Design the right-hand long member of the frame under a 5,000 kg outdoor generator set. Measure from its rear lower end, and outward from the set's centreline, in mm. End members close the frame at 0 and 3,686, and crossmembers butt against the rail 559 out. The tank below takes M16 bolts 595 out, at 1,205 and 2,875. The housing stands at height 235, its face 635 out, on M8 bolts 613 out at 70, 170, 1,133, 1,243, 3,232, 3,412 and 3,582, and 593 out at 2,207.5 and 2,251.5. Crane hooks 65 wide enter at 1,058 or 1,196 and at 2,982, towing pins of 50 at 105, 1,985 and 3,610, and an M12 earth bolt at 1,425. With two of four slings slack, a hook pulls 24.5 kN. We build 300 a year.

A folded channel does all of this in one piece: 235 mm high, 76 mm wide, of 6 mm mild steel. Its flanges face outward, so a spanner reaches the tank bolts from outside and the crossmembers meet a flat web.

With half the set's weight at mid-span between hooks 1,924 mm apart, the moment is 24,500 × 1,924 / 4 = 11.8 kN m. The section modulus, less the towing hole and the rounding of the bends, is about 142 cm³, which gives 83 MPa against a yield of 235.

The hooks enter upright ovals, 76 × 116 mm. Above each remain 88 mm of web, so the pull shears two planes of 88 × 6 mm at 23 MPa. The towing holes are 54 mm.

The top flange is tapped M8, because 6 mm gives nearly five threads. The lower flange also has a spare 17.5 mm hole, and its ends are cut at an angle.

The part in CadQuery (millimetres):

```python
"""Skid rail right."""

import cadquery as cq

HALF_W = 635
LENGTH = 3652  # of the housing
TANK_H = 565
SKID_TOP = 800
CLEAR = {4: 4.5, 5: 5.5, 6: 6.6, 8: 9, 10: 11, 12: 13.5, 16: 17.5}
SKID_BOLT_X, SKID_BOLT_Y, SKID_SPARE_X = (1205, 2875), 595, 2730
SKID_L = 3686
SKID_H = SKID_TOP - TANK_H
SKID_T, SKID_R = 6, 8
SKID_WEB = 565  # outer face of the rails' webs
SKID_IN = SKID_WEB - SKID_T
SKID_TAPER = 52  # of the lower flange's ends
LIFT_X, LIFT_Z, LIFT_W, LIFT_H = (1058, 1196, 2982), 654, 76, 116
TOW_X, TOW_Z, TOW_D = (105, 1985, 3610), 683, 54
EARTH_STUD = (1425, 705)  # x, z
WALL_HOLE = 22
BAY_X0, BAY_W = 222, 864  # opening for an access door over a vent panel
DOORS_X0, DOORS_X1 = 1290, 3176  # opening for a pair of louvred doors
POST_W = DOORS_X0 - BAY_X0 - BAY_W
POST_X = DOORS_X0 - POST_W / 2
CORNER_BOLTS, POST_BOLTS, FRONT_BOLTS = (70, 170), (-55, 55), (-420, -240, -70)  # along the feet of the housing's walls, which stand on the rail's top flange
WALL_BOLT_X = (*CORNER_BOLTS, *(POST_X + u for u in POST_BOLTS), *(LENGTH + u for u in FRONT_BOLTS))
DOOR_BLADE_L = 833
STILE_W = 20
LATCH_STILE_W = 153
KNUCKLE = 10  # of the piano hinges
BLADE_U = KNUCKLE + STILE_W
LATCH_U = BLADE_U + DOOR_BLADE_L + LATCH_STILE_W / 2
KEEPER_BOLTS = ((-22, 42), (22, 42))


def wall_holes(side):
    """For the posts and a keeper. The latch stile lies to the left of the opening's middle as seen from outside, on both sides."""
    keeper_x = DOORS_X0 + LATCH_U if side < 0 else DOORS_X1 - LATCH_U
    return [(x, WALL_HOLE - HALF_W) for x in WALL_BOLT_X] + [(keeper_x + u, deep - HALF_W) for u, deep in KEEPER_BOLTS]


side = -1

# folded channel, open towards -Y
rail = (
    cq.Workplane("YZ")
    .polyline([
        (-HALF_W, 0),
        (-SKID_IN, 0),
        (-SKID_IN, SKID_H),
        (-HALF_W, SKID_H),
        (-HALF_W, SKID_H - SKID_T),
        (-SKID_WEB, SKID_H - SKID_T),
        (-SKID_WEB, SKID_T),
        (-HALF_W, SKID_T),
    ])
    .close()
    .extrude(SKID_L)
)
rail = rail.edges("|X").edges(">>Y[-2]").fillet(SKID_R)
rail = rail.edges("|X").edges(">Y").fillet(SKID_R + SKID_T)

# tapered ends of the lower flange
rail = rail.edges("|Z").edges("<Y").edges("<Z").chamfer(SKID_TAPER)

# lifting slots, towing holes and earth stud in the web
web_cuts = (
    cq.Workplane("XZ", origin=(0, -SKID_IN, 0))
    .pushPoints([(x, LIFT_Z - TANK_H) for x in LIFT_X])
    .slot2D(LIFT_H, LIFT_W, 90)
    .pushPoints([(x, TOW_Z - TANK_H) for x in TOW_X])
    .circle(TOW_D / 2)
    .pushPoints([(EARTH_STUD[0], EARTH_STUD[1] - TANK_H)])
    .circle(CLEAR[12] / 2)
    .extrude(SKID_T)
)
rail = rail.cut(web_cuts)

# bolt holes in the flanges
skid_bolts = (
    cq.Workplane("XY")
    .pushPoints([(x, -SKID_BOLT_Y) for x in (*SKID_BOLT_X, SKID_SPARE_X)])
    .circle(CLEAR[16] / 2)
    .extrude(SKID_T)
)
wall_bolts = (
    cq.Workplane("XY", origin=(0, 0, SKID_H - SKID_T))
    .pushPoints(wall_holes(side))
    .circle(8 / 2)  # M8
    .extrude(SKID_T)
)
rail = rail.cut(skid_bolts).cut(wall_bolts)

result = rail
```
